Design the bottom plate of a painting robot's pedestal; 60 are needed a year. Take the plate's centre as datum, with x to the front. Four M20 floor bolts pass through 22 mm holes at x and y = ±210 mm. A welded box of 4 mm steel walls, 580 mm square outside, stands on the plate; its front corners are bent to a 10 mm outside radius, and its rear ones are square. Inside it an air tank sits on 4 mm feet, held by M8 × 12 screws at x = 63 and 237, y = ±100. Two M6 × 8 screws for earth lugs go in at x = -250, y = ±110. The robot can tip the pedestal with 1,200 N m and twist it with 600 N m. The plate must stay inside a 700 mm square. It stands in a powder coating booth, and fitters handle it.

The plate spreads four bolt loads into the walls and carries threads, so it is one flat laser-cut piece of S235, which welds to the box without preparation.

It is 600 mm square, which leaves a 10 mm ledge outside the walls for the weld. Corners are rounded to 30 mm, which narrows the ledge to 5.9 mm at the box's bent front corners, where the weld still runs round, and to 1.7 mm at the tips of its square rear ones, where the weld stops.

Tipping pulls each bolt of a pair with 1200/(2 × 0.42) = 1.43 kN, 76 mm from the wall. Over 150 mm of plate width, 10 mm thickness bears 1430 × 76/2500 = 43 MPa. The same 10 mm gives the tank's M8 screws 8 mm of thread below their feet, so no nuts are needed under the plate. The earth screws are tapped in too.

A 240 × 340 mm opening, centred at x = -90, takes out 6.3 kg where neither tank nor bolts need the plate. It stays 29 mm clear of the nearest tank thread.

Sharp laser-cut edges can cut a fitter's hands, so those of the outline, the opening and the bolt holes are chamfered by 0.3 mm on both faces before the plate is welded. This takes 0.3 mm off the ledge's flat, which still leaves the weld 5.6 mm at the front corners. The tapped holes are left out, so the threads keep their length. Bare S235 rusts, so the welded pedestal is painted, but the plate is masked under the two earth lugs, which need bare steel.

The part in CadQuery (millimetres):

```python
"""Pedestal floor."""

import cadquery as cq

STAND = 600
STAND_FLOOR = 10
STAND_CORNER = 30
ANCHOR_SQUARE, ANCHOR_HOLE = 420, 22  # floor bolts M20
TANK_D = 150
TANK_X = 150
TANK_FEET = 200
FLOOR_EARTHS = [(-250, 110), (-250, -110)]
EDGE_BREAK = 0.3  # chamfer on the cut edges that a hand meets

opening = (
    cq.Workplane("XY", origin=(-90, 0, 0))
    .rect(240, 340)
    .extrude(STAND_FLOOR)
    .edges("|Z")
    .fillet(40)
)

floor = (
    cq.Workplane("XY")
    .rect(STAND, STAND)
    .extrude(STAND_FLOOR)
    .edges("|Z")
    .fillet(STAND_CORNER)
    .cut(opening)
    .faces(">Z")
    .workplane(origin=(0, 0, 0))
    .rarray(ANCHOR_SQUARE, ANCHOR_SQUARE, 2, 2)
    .hole(ANCHOR_HOLE)
)

# outline, opening and bolt holes; the threaded holes come after and stay sharp
floor = floor.faces("|Z").edges().chamfer(EDGE_BREAK)

floor = (
    floor.faces(">Z")
    .workplane(origin=(TANK_X, 0, 0))
    .rarray(TANK_D + 24, TANK_FEET, 2, 2)
    .hole(8)
    .faces(">Z")
    .workplane(origin=(0, 0, 0))
    .pushPoints(FLOOR_EARTHS)
    .hole(6)
)

result = floor
```
